This piece joins the two front castors of a warehouse robot to its frame. X runs forward from the drive axle, Y from the centreline, Z up from the floor.

- Castors: axes X 296, Y ±200; heads 56 mm across, seated at Z 100, with M10 threads. Up to 700 N each. They swing within 70 mm.
- It stands on the floor plate, top at Z 47.
- Four 25 mm square posts stand on it at Z 105: X 270, Y ±238 and X 280, Y ±66.
- Skirt around it: inner faces X 372, Y ±287, corner radius 92.
- Three scanner brackets, two M4 screws each: X 317.5, Y ±10; X 320, Y ±151 with X 306, Y ±165.
- Camera plate: upright seat at X 342, M5 at Y ±53, Z 86. Its plug, at Y 0, and two screw heads, at Y ±22.5, stand out behind it; the lead then rises at X 250, Y −28.
- Corner light boards: seats upright at 45°, 56 mm out from the skirt corner's centre, M3 screws 60 mm apart at Z 120.5.
- Cover screws, M5: X 242, Y ±274.8; X 359.8, Y ±124.
- 400 a year.

One piece has to tie castors, posts and floor together and also offer seats at three angles. I cut it from 5 mm S235 and bend it, so the upright seats need no welded brackets.

The rear edge folds down into a web 568 mm wide that stands on the floor plate. Its front face lies 73 mm from the castor axes, clear of the 70 mm swing. The front edge folds down into an apron only 200 mm wide, which stays between the castors and takes the camera. At the corners the plate is clipped at 45°, and a 72 mm tab bends up there for each light board.

The corner post's wall stands about 30 mm from the castor's axis, so the plate bends with 700 N × 30 mm = 21 N m. In a strip only as wide as the castor's head that is 90 MPa, which 5 mm of S235 bears. Five millimetres also give an M5 thread six turns, so the covers and the camera plate need no nuts. Threads, and holes near bends, are drilled after bending.

The model, in CadQuery:

```python
"""Castor bridge. Takes the front castors, four posts, three scanners and the camera."""

import cadquery as cq

BOTH = (-1, 1)
CLEAR = {3: 3.4, 4: 4.5, 5: 5.5, 6: 6.6, 8: 9, 10: 11}
BODY_L, BODY_W, BODY_R = 750, 580, 95
END_X, SIDE_Y = BODY_L / 2, BODY_W / 2
CORNER_X, CORNER_Y = END_X - BODY_R, SIDE_Y - BODY_R
COVER_T = 1.2
COVER_Z = 70
BAND_Z = 128
LENS_H = 15
WINDOW_H = 32
WINDOW_Z = COVER_Z + WINDOW_H / 2
LUG_HOLE = 14
NOSE_WALL = 3
NOSE_INSET = 10
NOSE_X = END_X - NOSE_INSET
RECESS_Y = 173
RECESS_FACE = 37
EYE_Z = 202
EYE_X, EYE_Y = NOSE_X - RECESS_FACE / 2, RECESS_Y + RECESS_FACE / 2
FLOOR_Z, FLOOR_T = 42, 5
FLOOR_TOP = FLOOR_Z + FLOOR_T
SKIRT_T = 3
INNER_X, INNER_Y = END_X - SKIRT_T, SIDE_Y - SKIRT_T
BRIDGE_T, BRIDGE_Z, WEB_X, APRON_X, APRON_W = 5, 105, 218, 342, 200
TAB_OUT, TAB_W, TAB_Z = 56, 72, 132
EAR_X, EAR_Y = INNER_X - 3, INNER_Y - 3
LUG_X, LUG_Y = END_X - COVER_T - LUG_HOLE, SIDE_Y - COVER_T - LUG_HOLE
LOW_LUG_X, LOW_LUG_Y = 242, 124
CASTOR_X = 296
CASTOR_Y = 200
GROMMET_D = 28
FRONT_GROMMETS = [(254, s * 28) for s in BOTH]
LIGHT_SCREW = 30
LIGHT_Z = BAND_Z - LENS_H / 2
SCANNER = (26, 38, 70)
SCANNER_BACK = NOSE_WALL + 1.5 + SCANNER[0]
BRACKET_SCREWS = [(-17, -10), (-17, 10)]
APRON_SCREW_Y, LEAD_Y, LEAD_HOLE = 53, 22.5, 17  # the holes at LEAD_Y clear the heads of the camera's screws


def flange(corner, out, end_z, width):
    """A bent strip: its foot lies in the plate, its leg runs from the outer corner up or down to end_z."""
    t, bend = BRIDGE_T, 2 * BRIDGE_T
    leg = abs(end_z - corner.z)
    normal = out.cross(cq.Vector(0, 0, end_z - corner.z))
    return (
        cq.Workplane(cq.Plane(corner, out, normal))
        .moveTo(-2 * bend, 0)
        .lineTo(-bend, 0)
        .tangentArcPoint((0, bend), relative=False)
        .lineTo(0, leg)
        .lineTo(-t, leg)
        .lineTo(-t, bend)
        .tangentArcPoint((-bend, t), relative=False)
        .lineTo(-2 * bend, t)
        .close()
        .extrude(width / 2, both=True)
    )


def mirrored(half):
    """The points of one half, and their mirror images on the way back."""
    return [*half, *((x, -y) for x, y in reversed(half))]


def corner_plane(side, out, z):
    """An upright plane across a front corner, so far out from the corner's centre and facing outward."""
    way = cq.Vector(1, side, 0).normalized()
    return cq.Plane(cq.Vector(CORNER_X, side * CORNER_Y, z) + way * out, cq.Vector(-way.y, way.x, 0), way)


def drill(body, plane, points, d):
    """Holes from a plane down through the sheet."""
    return body.cut(cq.Workplane(plane).pushPoints(points).circle(d / 2).extrude(-BRIDGE_T))


def scanner_places():
    """The back of each scanner in the nose, with X the way it looks."""
    back = cq.Location((-SCANNER_BACK, 0, 0))
    return [
        cq.Location((NOSE_X, 0, EYE_Z)) * back,
        *[cq.Location((EYE_X, s * EYE_Y, EYE_Z), (0, 0, s * 45)) * back for s in BOTH],
    ]


FRONT_M4 = [(place * cq.Location((x, y, 0))).toTuple()[0][:2] for place in scanner_places() for x, y in BRACKET_SCREWS]
BRIDGE_M5 = [p for s in BOTH for p in ((LOW_LUG_X, s * LUG_Y), (LUG_X, s * LOW_LUG_Y))]
APRON_LEADS = [(s * LEAD_Y, WINDOW_Z) for s in BOTH]

top = cq.Plane.named("XY", origin=(0, 0, BRIDGE_Z))
apron = cq.Plane.named("YZ", origin=(APRON_X, 0, 0))


def bridge_blank():
    """The bent plate, with the web, the apron, the castors' holes, the light boards' tabs and the covers' threads."""
    t, bend = BRIDGE_T, 2 * BRIDGE_T
    diagonal = CORNER_X + CORNER_Y + (TAB_OUT - bend) * 2 ** 0.5
    half = [
        (WEB_X + bend, -EAR_Y),
        (diagonal - EAR_Y, -EAR_Y),
        (EAR_X, EAR_X - diagonal),
        (EAR_X, -APRON_W / 2 - 6),
        (APRON_X - bend, -APRON_W / 2 - 6),
    ]
    bridge = cq.Workplane(top).polyline(mirrored(half)).close().extrude(-t)
    for (x, y), r in zip(half[1:], (6, 6, 4, 2)):
        for s in BOTH:
            corner = cq.selectors.NearestToPointSelector((x, s * y, BRIDGE_Z - t / 2))
            bridge = bridge.edges("|Z").edges(corner).fillet(r)

    bridge = bridge.union(flange(cq.Vector(WEB_X, 0, BRIDGE_Z), cq.Vector(-1, 0, 0), FLOOR_TOP, 2 * EAR_Y))
    bridge = bridge.union(flange(cq.Vector(APRON_X, 0, BRIDGE_Z), cq.Vector(1, 0, 0), FLOOR_TOP, APRON_W))
    for side in BOTH:
        tab = corner_plane(side, TAB_OUT, 0)
        bridge = bridge.union(flange(tab.origin + cq.Vector(0, 0, BRIDGE_Z - t), tab.zDir, TAB_Z, TAB_W))
        bridge = drill(bridge, tab, [(s * LIGHT_SCREW, LIGHT_Z) for s in BOTH], 3)

    bridge = drill(bridge, top, [(CASTOR_X, s * CASTOR_Y) for s in BOTH], CLEAR[10])
    bridge = drill(bridge, top, BRIDGE_M5, 5)
    bridge = drill(bridge, apron, [(s * APRON_SCREW_Y, WINDOW_Z) for s in BOTH], 5)
    return drill(bridge, apron, APRON_LEADS, LEAD_HOLE)


bridge = bridge_blank()
bridge = drill(bridge, top, FRONT_M4, 4)
bridge = drill(bridge, top, FRONT_GROMMETS, GROMMET_D)
bridge = drill(bridge, apron, [(0, WINDOW_Z)], LEAD_HOLE)

result = bridge
```
